- A push key beside a controller's screen. Its switch cannot stand under it, because the display is there.
- Datum: the centre of the switch plunger's end, x away from the screen, z up.
- Plunger: 3.5 across, standing free for at least 3 mm; 1.6 N, 0.25 mm of travel.
- Opening in the case: 7.7 square, centred at x = -4, its outer corner toward +y cut off. The case's top is at z = 4.2.
- The case's underside is nowhere lower than z = 1.4.
- Display: edge at x = -3.25, face at z = 1.4.
- The key must not fall out or rattle loose in the post.
- 120,000 a year.

The finger presses 4 mm away from the plunger, so the key is a crank: a cap in the opening and a foot on the switch. At 1.6 N the offset makes 6.4 N mm of tilt. A socket 3 mm deep on the plunger takes it with about 2 N at its ends, and 0.15 mm of play lets the key slip on.

The cap is 7.2 mm square with the same cut corner, which leaves 0.25 mm all round, and it stands 1 mm proud. Over the display it is cut away up to z = 2.4. That leaves 1 mm above the glass, four times the travel.

The foot reaches outboard to x = 3.3, past the opening, and its top lies below the case's underside. The closed case therefore traps the key without a clip or glue. ABS moulds this in one piece, with the undercut and socket both open downward.

CAD program (FreeCAD, mm):

```python
"""Square key."""

import math
import FreeCAD as App
import Part
from FreeCAD import Vector

draft = 1.0
fit = 0.15                                         # play of a moulded hole on what enters it
case_wall = 1.6
face_z = 29
bezel_z = 30.2
square_key_side = 7.2
square_key_reach = 4                               # their switches stand outboard of the display
key_board_z, key_board_t = 10.4, 1.6
key_board_top = key_board_z + key_board_t
display_z = face_z - case_wall
switch_h = 14
plunger_d = 3.5
key_socket, key_lift = 2, 0.6                      # the foot's top stays key_lift less 0.1 under the case


def slope(angle):
    return math.tan(math.radians(angle))


def rect(x0, x1, y0, y1, r=0):
    return [(x0, y0, r), (x1, y0, r), (x1, y1, r), (x0, y1, r)]


def outline(corners, z=0.0, inset=0.0):
    """Lines and arcs round anticlockwise convex corners (x, y, radius), moved in by inset."""
    bends = []
    for before, (x, y, r), after in zip(corners[-1:] + corners[:-1], corners, corners[1:] + corners[:1]):
        corner = Vector(x, y, z)
        u = (corner - Vector(before[0], before[1], z)).normalize()
        v = (Vector(after[0], after[1], z) - corner).normalize()
        turn = math.atan2(u.cross(v).z, u.dot(v))
        inward = Vector(-u.y - v.y, u.x + v.x, 0).normalize()
        p = corner + inward * (inset / math.cos(turn / 2))
        if not r:
            bends.append([p])
        else:
            radius = max(r - inset, 0.3)
            back = radius * math.tan(turn / 2)
            bends.append([p - u * back, p + inward * (radius / math.cos(turn / 2) - radius), p + v * back])
    edges = []
    for bend, following in zip(bends, bends[1:] + bends[:1]):
        if len(bend) == 3:
            edges.append(Part.Arc(*bend).toShape())
        edges.append(Part.LineSegment(bend[-1], following[0]).toShape())
    return Part.Wire(edges)


def slab(corners, *levels):
    """A ruled loft through levels (z, inset)."""
    return Part.makeLoft([outline(corners, z, inset) for z, inset in levels], True, True)


def drafted(corners, z0, z1, angle=draft):
    """A plan at z0, narrowing toward z1."""
    return slab(corners, (z0, 0), (z1, abs(z1 - z0) * slope(angle)))


def block(x0, x1, y0, y1, z0, z1, r=0, angle=draft):
    return drafted(rect(x0, x1, y0, y1, r), z0, z1, angle)


def plunger_socket(depth):
    """A slip fit on the plunger, with a lead-in at its mouth."""
    r, lead = (plunger_d + fit) / 2, 0.3
    mouth = Part.makeCone(r + 0.2, r, lead, Vector(0, 0, -depth))
    bore = Part.makeCylinder(r, depth - lead, Vector(0, 0, lead - depth))
    return mouth.fuse(bore)


def square_key_plan():
    """A square with one corner cut off."""
    h, c = square_key_side / 2, 2.2
    return [(-h, -h, 0.8), (h, -h, 0.8), (h, h - c, 1), (h - c, h, 1), (-h, h, 0.8)]


plunger_top = key_board_top + switch_h
flange_top = face_z - case_wall - key_lift - plunger_top


def key_undercut():
    """Room under a square key for the display's border."""
    return block(-20, -2.75, -20, 20, -key_socket - 2, display_z + 1 - plunger_top)


top, bottom = bezel_z + 1 - plunger_top, -key_socket - 1

key = slab(square_key_plan(), (bottom, 0), (top - 0.5, 0.08), (top, 0.5))
key.translate(Vector(-square_key_reach, 0, 0))
flange = block(-4, 3.3, -2.9, 2.9, bottom, flange_top + 0.1, 1)

part = key.fuse(flange).removeSplitter()
part = part.cut(key_undercut()).cut(plunger_socket(-bottom))

result = part.removeSplitter()
Part.show(result)
```
